Four feet hold a light vacuum pump to a smooth bench while someone tugs at its hose. The pump weighs 15.5 N, and friction alone, at about 0.8, would hold only 12 N.

- A 20 N tug, 95 mm above the bench, must not drag or tip the pump. It pulls up on one foot with up to 19 N.
- The foot fits under a 1.2 mm steel floor that has an M4 nut pressed in. The nut's thread runs from 0.3 to 3.2 mm above the floor's underside. The foot is fitted and changed by hand, from below.
- The next foot's axis is 42 mm away.
- An exhaust silencer hangs 4.5 mm below the floor and comes within 13 mm of the foot's axis. It must stay clear of foot and bench, also when the foot is pressed down.
- Water is spilt on the benches, and rooms are at 5 to 40 °C.
- 12,000 feet a year.

Friction can't hold the 20 N tug, so each foot is a suction cup, compression-moulded in NBR. At 35 mm across and an estimated 60 kPa, it holds 962 mm² x 0.06 = 58 N against the 19 asked. A 20 mm cup would hold only 19 N and leave nothing in hand.

Above the cup is a neck 12.5 mm across and 5.5 mm long. The silencer hangs beside this neck, above the cup's sloping back. A body 35 mm wide all the way up would run into it.

The foot is 12.5 mm high and its hollow 4.5 mm deep. Pressed flat, it still leaves the silencer 12.5 - 4.5 - 4.5 = 3.5 mm above the bench.

An M4 bolt is moulded in, with rubber all round its head. The 1.5 mm above the head is trapped when the pump is lifted, so the pull doesn't rest on the bond alone. The mould parts 2 mm above the sealing edge, which keeps flash off it.

CAD program (build123d, mm):

```python
"""Suction foot. A suction cup, vulcanised all round its bolt's head. It holds nothing else, and is screwed in by hand until its neck grips the floor."""

from math import radians, tan
from build123d import *

FOOT_D, FOOT_H, NECK_D, NECK_H, LIP_H = 35, 12.5, 12.5, 5.5, 2
FOOT_BOLT_Z = 11
DOWN = (Align.CENTER, Align.CENTER, Align.MAX)
CUT = Mode.SUBTRACT


def turned(points):
    """A profile of (radius, z) points, revolved about z."""
    with BuildPart() as part:
        with BuildSketch(Plane.XZ):
            Polygon(*points, align=None)
        revolve(axis=Axis.Z)
    return part.part


def hexagon(af, z0, z1):
    """A hexagon with its corners turned off at 30 degrees."""
    drop = af / 4 * tan(radians(30)) / 2
    with BuildPart() as part:
        with BuildSketch(Plane.XY.offset(z0)):
            RegularPolygon(af / 2, 6, major_radius=False)
        extrude(amount=z1 - z0)
        face, beyond = af / 2 - 0.2, af / 2 - 0.2 + af / 8
        add(turned([(0, z0), (face, z0), (beyond, z0 + drop), (beyond, z1 - drop), (face, z1), (0, z1)]), mode=Mode.INTERSECT)
    return part.part


def make_foot_bolt():
    with BuildPart() as bolt:
        add(hexagon(7, 0, 2.8))
        Cylinder(2, 6, align=DOWN)
    return bolt.part


with BuildPart() as foot:
    hollow = [(0, 4.5), (5, 4.5), (FOOT_D / 2 - 0.8, 0)]
    add(turned([*hollow, (FOOT_D / 2, 0), (FOOT_D / 2, LIP_H), (NECK_D / 2, FOOT_H - NECK_H), (NECK_D / 2, FOOT_H), (0, FOOT_H)]))
    with Locations(Pos(0, 0, FOOT_BOLT_Z) * Rot(180, 0, 0)):
        add(make_foot_bolt(), mode=CUT)

result = foot.part
```
